- Last wheel and output shaft of a mini servo; it also turns the position sensor. 100,000 a year.
- Datum: deck plane on the output axis, Z up.
- Driven at 6.5 mm centres by a PA6-GF30 pinion: 10 teeth, module 0.3, 25°, shift +0.2, Z 6.0 to 10.8. Reduction 3.3:1.
- Sensor shaft: 1.4 across, end at Z 10.8, flat 0.4 from the axis over its last 3.5 mm. It must turn without slack.
- A gear below on the same axis, its pinion 3.96 across and ending at Z 6.28, needs a stop above it.
- Cover: a tube, 7 across, hangs from a roof at Z 12.3 to Z 7.65. Its bore is 4.98 at Z 13.5, the tower's top, and widens downward at 0.6°. Two stop ribs outside it, out to radius 5.6, end at Z 10.8. Their faces lie 77° either side of the direction to the driving pinion. Travel is 80° each way, and 5° more to the stop.
- Arms: 20-tooth spline, 4.8 over 4.3, socket 2.6 deep; 2 × 4.5 screw through a 0.6 floor.
- Stall 0.12 N·m; 7 N across the shaft's end.

The cover's tube hangs down to tooth level, so the wheel is a cup, 7.3 mm wide inside, with the journal rising from its web. Bearing and teeth then overlap in height and the sensor's shaft is spared most of the 27 N mesh force.

Acetal slides well in the tube and against the glass-filled pinion. The 33 teeth are 4.2 mm wide; I estimate 42 MPa at their roots at stall, against about 65.

A lug 36° wide rises from the rim on the side that never meshes. It meets the ribs at 85° either way, on 2.1 mm².

The sensor's socket starts as a round guide. A ramp then turns the flat into line, and the last 2 mm grip it by 0.04 all round. The shaft's end seats on the floor, which fixes the gear's height.

Moulded with three gates in wells underneath, outside the pinion that it stops. The journal has the bore's draft, so the play stays 0.08 along its length.

CAD program (CadQuery, mm):

```python
"""Output gear. z = 0 is the wheel's underside, at Z 6.4 from the deck plane; the driving pinion lies toward +X."""

from math import acos, cos, degrees, pi, radians, sin, tan
import cadquery as cq


class Stage:
    def __init__(self, module, pinion, wheel, face, centres, angle, shift, addenda, backlash):
        self.module, self.pinion, self.wheel = module, pinion, wheel
        self.face, self.centres, self.angle = face, centres, angle
        self.shift, self.addenda, self.backlash = shift, addenda, backlash


WALL = 1.2
DRAFT = 0.6  # degrees
LEAD_IN = 0.3
SLIP = 0.05  # a side, between pieces that locate each other
CENTRES = 6.5
MOTOR_X = 6.4
TOWER_TOP = 13.5
ROOF = TOWER_TOP - WALL
DECK_T = 1.1
ARM_SCREW = (2, 4.5)
ARM_PILOT = 1.6
TIP_ROOM = 0.7
STAGE_1 = Stage(0.25, 9, 42, 0.8, MOTOR_X, 22.5, 0.4, (0.95, 1.05), 0.08)
STAGE_2 = Stage(0.25, 10, 42, 1, CENTRES, 22.5, 0.45, (0.95, 1.15), 0.05)
STAGE_3 = Stage(0.3, 10, 33, 2, CENTRES, 20, 0.75, (0.85, 1.2), 0.04)
STAGE_4 = Stage(0.3, 10, 33, 4.2, CENTRES, 25, 0.2, (1, 1), 0.03)
TIP_CLEARANCE = 0.3  # in modules
GATE_WELL_D, GATE_WELL_DEPTH, GATES = 1.2, 0.3, 3  # the wheels' gates tear off in wells, away from the thrust faces
HUB_GATE_R = 2.6
GEAR_GAP, WHEEL_GAP = 0.3, 0.4  # from a wheel to the housing, and to the next wheel
GEAR_1_Z = DECK_T + GEAR_GAP
GEAR_2_Z = GEAR_1_Z + STAGE_1.face + WHEEL_GAP
GEAR_3_Z = GEAR_2_Z + STAGE_2.face + WHEEL_GAP
OUTPUT_Z = GEAR_3_Z + STAGE_3.face + WHEEL_GAP
SPLINE_TEETH, SPLINE_D, SPLINE_ROOT_D = 20, 4.8, 4.3
SHAFT_TOP = 16.5
JOURNAL_D = 4.9  # at the tower's top; journal and bore have the same draft
CUP_D, WEB_T, CUP_EDGE = 7.3, 1.1, 0.2
OUTPUT_GAP = 0.15  # from the cup's floor to the tube, and from the lug to the roof
LUG_R, LUG_ANGLE = 5.25, 36  # meets a stop on 2.1 mm2, which bears three times the stall torque
SOCKET_GRIP, SOCKET_RAMP, SOCKET_LAND = 0.04, 1.2, 2  # tight all round the flatted shaft
POT_SHAFT_D, POT_GRIP = 1.4, 4.4  # the shaft reaches so far into the output gear, which seats on its end
POT_FLAT = 0.4
ARM_FLOOR = 0.6


def gear_outline(teeth, module, angle, shift, addendum, dedendum, thinned=0.0):
    """An involute spur gear with rounded roots. A tooth points along +X."""
    alpha, pitch_r = radians(angle), module * teeth / 2
    base_r, tip_r, root_r = pitch_r * cos(alpha), pitch_r + module * (addendum + shift), pitch_r - module * (dedendum - shift)
    foot_r = max(base_r, root_r + 0.35 * module)
    thickness = module * (pi / 2 + 2 * shift * tan(alpha)) - thinned

    def flank(r, side, middle=0.0):
        roll = acos(base_r / r)
        half = thickness / (2 * pitch_r) + tan(alpha) - alpha - tan(roll) + roll
        return polar(r, middle + side * degrees(half))

    step, middle_r = 360 / teeth, (foot_r + tip_r) / 2
    outline = cq.Workplane().moveTo(*flank(foot_r, -1))
    for k in range(teeth):
        middle = k * step
        outline = (
            outline.threePointArc(flank(middle_r, -1, middle), flank(tip_r, -1, middle))
            .threePointArc(polar(tip_r, middle), flank(tip_r, 1, middle))
            .threePointArc(flank(middle_r, 1, middle), flank(foot_r, 1, middle))
            .threePointArc(polar(root_r, middle + step / 2), flank(foot_r, -1, middle + step))
        )
    return outline.close()


def wheel_outline(stage):
    """The wheel's shift makes up the centre distance, and its teeth give the backlash."""
    mate, own = stage.addenda
    shift = stage.centres / stage.module - (stage.pinion + stage.wheel) / 2 - stage.shift
    return gear_outline(stage.wheel, stage.module, stage.angle, shift, own, mate + TIP_CLEARANCE, stage.backlash)


def spline_outline(z):
    """The serration of the output shaft, at height z."""
    step = 360 / SPLINE_TEETH
    tooth = [(SPLINE_ROOT_D, -0.4), (SPLINE_D, -0.1), (SPLINE_D, 0.1), (SPLINE_ROOT_D, 0.4)]
    points = [polar(d / 2, (k + share) * step) for k in range(SPLINE_TEETH) for d, share in tooth]
    return cq.Workplane(origin=(0, 0, z)).polyline(points).close()


def sector(inner_r, outer_r, start, end):
    middle = (start + end) / 2
    return (
        cq.Workplane()
        .moveTo(*polar(inner_r, start))
        .lineTo(*polar(outer_r, start))
        .threePointArc(polar(outer_r, middle), polar(outer_r, end))
        .lineTo(*polar(inner_r, end))
        .threePointArc(polar(inner_r, middle), polar(inner_r, start))
        .close()
    )


def turned(*points):
    """A profile of (radius, height) points, revolved about the Z axis."""
    return cq.Workplane("XZ").polyline(points).close().revolve(360, (0, 0, 0), (0, 1, 0))


def journal_d(z):
    """The journal's diameter at height z from the deck plane."""
    return JOURNAL_D + 2 * (TOWER_TOP - z) * tan(radians(DRAFT))


def polar(r, angle):
    return r * cos(radians(angle)), r * sin(radians(angle))


face, lug_top, journal_top, top = STAGE_4.face, ROOF - OUTPUT_GAP - OUTPUT_Z, TOWER_TOP - OUTPUT_Z, SHAFT_TOP - OUTPUT_Z

# Cupped wheel; the stop lug rises through the teeth at its back, which never come into mesh
lug = sector(JOURNAL_D / 2, LUG_R, 180 - LUG_ANGLE / 2, 180 + LUG_ANGLE / 2).extrude(lug_top)
cup = cq.Workplane(origin=(0, 0, WEB_T)).circle(CUP_D / 2).extrude(lug_top - WEB_T, taper=-DRAFT)
gate_wells = cq.Workplane().polarArray(HUB_GATE_R, 0, 360, GATES).circle(GATE_WELL_D / 2).extrude(GATE_WELL_DEPTH)
gear = wheel_outline(STAGE_4).extrude(face).union(lug).cut(cup).cut(gate_wells)

# Journal
foot_d = journal_d(OUTPUT_Z + WEB_T)
journal = cq.Workplane(origin=(0, 0, WEB_T)).circle(foot_d / 2).extrude(journal_top - WEB_T, taper=DRAFT)
gear = (
    gear.union(journal)
    .edges("%CIRCLE")
    .filter(lambda edge: abs(edge.Center().z - WEB_T) < SLIP)
    .fillet(CUP_EDGE)
)

# Spline with a chamfered end and the pilot hole for the arm screw
tip_r = SPLINE_D / 2
spline_end = turned((tip_r - LEAD_IN, top), (tip_r + LEAD_IN, top - 2 * LEAD_IN), (tip_r + LEAD_IN, top))
spline = spline_outline(journal_top).extrude(top - journal_top).cut(spline_end)
pilot_r, pilot_end = ARM_PILOT / 2, top - (ARM_SCREW[1] - ARM_FLOOR + TIP_ROOM)
pilot = turned((0, top), (pilot_r + LEAD_IN, top), (pilot_r, top - LEAD_IN), (pilot_r, pilot_end), (0, pilot_end))
gear = gear.union(spline).cut(pilot)

# Socket for the potentiometer's shaft: a round guide, a ramp that turns the flat into line, a tight D and a floor to seat on
guide_r, tight_r, flat = POT_SHAFT_D / 2 + SLIP, (POT_SHAFT_D - SOCKET_GRIP) / 2, POT_FLAT - SOCKET_GRIP / 2
land = POT_GRIP - SOCKET_LAND
ramp = land - SOCKET_RAMP
socket_flat = (
    cq.Workplane("XZ")
    .polyline([(guide_r + SLIP, ramp - SLIP), (guide_r + SLIP, POT_GRIP), (flat, POT_GRIP), (flat, land)])
    .close()
    .extrude(POT_SHAFT_D, both=True)
)
socket = turned(
    (0, 0), (guide_r + LEAD_IN, 0), (guide_r, LEAD_IN), (guide_r, ramp), (tight_r, land), (tight_r, POT_GRIP), (0, POT_GRIP)
).cut(socket_flat)

result = gear.cut(socket)
```
